- Joins a clear plastic flask holder permanently to its steel floor sheet at each corner, and passes a hand screw's force to the platform without squeezing the plastic.
- Datum: top of the floor sheet. Above it lies the holder's flange, 1.6 mm thick with a 9 mm hole. The sheet is 1 mm thick with an 8.2 mm hole.
- Below: an M5 threaded bush, 7.1 mm outside and 5 mm long. Its top is 1.5 mm below the datum when the sheet rests on its mat. A soft sealing collar, 12 mm inside, surrounds it.
- Above: the M5 screw seats with a flat 13.2 mm face and reaches 10 mm below that seat. It must fill the bush's thread.
- Tightening with 0.3 to 0.6 N m gives up to about 0.6 / (0.2 x 0.005) = 600 N.
- Culture medium, detergent and 70% ethanol reach it, at 5 to 40 °C.
- 6,000 a year.

The screw's force has to run through metal from its seat to the bush, so this is a thick-walled rivet with a 6 mm bore for the M5 screw. Its barrel is 8 mm across. At 600 N its foot presses on the bush's rim with 600 / 11.3 mm² = 53 MPa.

The 14 mm head overlaps the holder's 9 mm hole by 2.5 mm all round. Below the sheet the tail is spread to 10 mm, which clears the sealing collar by 1 mm. This flare is 0.5 mm thick, exactly the space between sheet and bush. A thicker one would hold the sheet off its mat; a thinner one would let the screw bend the sheet.

With a head 1.5 mm thick, the seat stands 4.6 mm above the bush. The screw could fill the thread from up to 10 - 5 = 5 mm.

It is turned from C260 brass, which is ductile enough to be flared cold. The tail starts as a plain tube 1.14 mm long, which holds the metal for the flare. Nickel plating keeps spills off the brass.

The part in CadQuery (millimetres):

```python
"""Eyelet."""

import cadquery as cq

EYELET_FLARE = (10, 0.5)
TRAY_T = 1
FLANGE_T = 1.6
EYELET_D = 8
EYELET_BORE = 6
EYELET_HEAD = (14, 1.5)

flare, thick = EYELET_FLARE

result = (
    cq.Workplane("XY", origin=(0, 0, -TRAY_T - thick))
    .circle(flare / 2)
    .extrude(thick)
    .faces(">Z")
    .workplane()
    .circle(EYELET_D / 2)
    .extrude(TRAY_T + FLANGE_T)
    .faces(">Z")
    .workplane()
    .circle(EYELET_HEAD[0] / 2)
    .extrude(EYELET_HEAD[1])
    .faces(">Z")
    .workplane()
    .hole(EYELET_BORE)
)
```
